On the fixed axle of a robot's wheel hub, a spacer is wanted between a ball bearing's inner ring and the slotted nut that clamps it, and a rubber shaft seal in the turning drum must run on its outside. The axle measures 19.98 mm and the inner ring 27 mm outside; counted outward from the ring's face, the seal, for a 25 mm shaft, lies from 1 to 5 mm, and the drum ends at 5 mm, which the standing 32 mm nut must not touch. The drum turns at 96 rpm in splashes of detergent, the wheel's side load reaches 600 N, and 800 spacers are made each year.

The spacer has two duties: to pass the nut's force squarely to the ring, and to give the seal a running surface that does not rust. I turn it from stainless 303, which cuts cleanly.

The bore is 20 mm, a sliding fit on the axle, and the outside is 25 mm for the seal. The length is 6 mm, so the nut stands 1 mm clear of the drum's end. The nut's end has a lead-in of 0.4 mm by 0.8 mm. It begins at 5.2 mm, beyond the seal. Its tip of 24.2 mm is too wide for the seal's lip, which measures about 24 mm before it is stretched: the tip should be about 22.5 mm, and at 30 degrees that slope would take 2.2 mm, where only 1 mm is free. So I have the seal fitted over a loose cone, which slides on the axle up to the spacer and widens from 22 to 24.4 mm; without it the lip can catch and tear.

The smallest bearing face, from 20 to 24.2 mm, has 146 mm², so 600 N of side load adds only 4 MPa. Turning, reaming, polishing and parting off happen in one chucking; that keeps the faces square to the bore, and the nut does not tilt the ring. The outside is polished without feed to Ra 0.2 to 0.8 µm, since the spiral that turning leaves could lead splashes under the seal's lip. The loose cone is a fitting tool and no part of the model below, whose notes call for it, the polish and the single chucking.

The part in FreeCAD (millimetres):

```python
"""Seal sleeve. Passes the nut's force to the inner ring; the shaft seal (CAP_SEAL) runs on it.
z counts outward along the axle; the ring's face lies at z = 100.
Turn, ream, polish and part off in one chucking; polish the outside without feed to Ra 0.2 to 0.8 µm.
Fit the seal over a loose cone that widens from 22 to 24.4, since the tip is wider than the seal's lip."""

import FreeCAD as App
import Part
from FreeCAD import Vector

OUTBOARD = (20, 27, 42, 12)
OUTBOARD_Z = 88
CAP_SEAL = (25, 35, 4)
HUB_END = OUTBOARD_Z + OUTBOARD[3] + CAP_SEAL[2] + 1
HUB_NUT_Z = HUB_END + 1


def revolved(*profile):
    """Revolves an outline of (radius, z) about the z axis."""
    points = [Vector(x, 0, z) for x, z in profile]
    face = Part.Face(Part.makePolygon(points + points[:1]))
    return face.revolve(Vector(0, 0, 0), Vector(0, 0, 1), 360)


bore, r, foot = OUTBOARD[0] / 2, CAP_SEAL[0] / 2, OUTBOARD_Z + OUTBOARD[3]

result = revolved((bore, foot), (r, foot), (r, HUB_NUT_Z - 0.8), (r - 0.4, HUB_NUT_Z), (bore, HUB_NUT_Z))
Part.show(result)
```
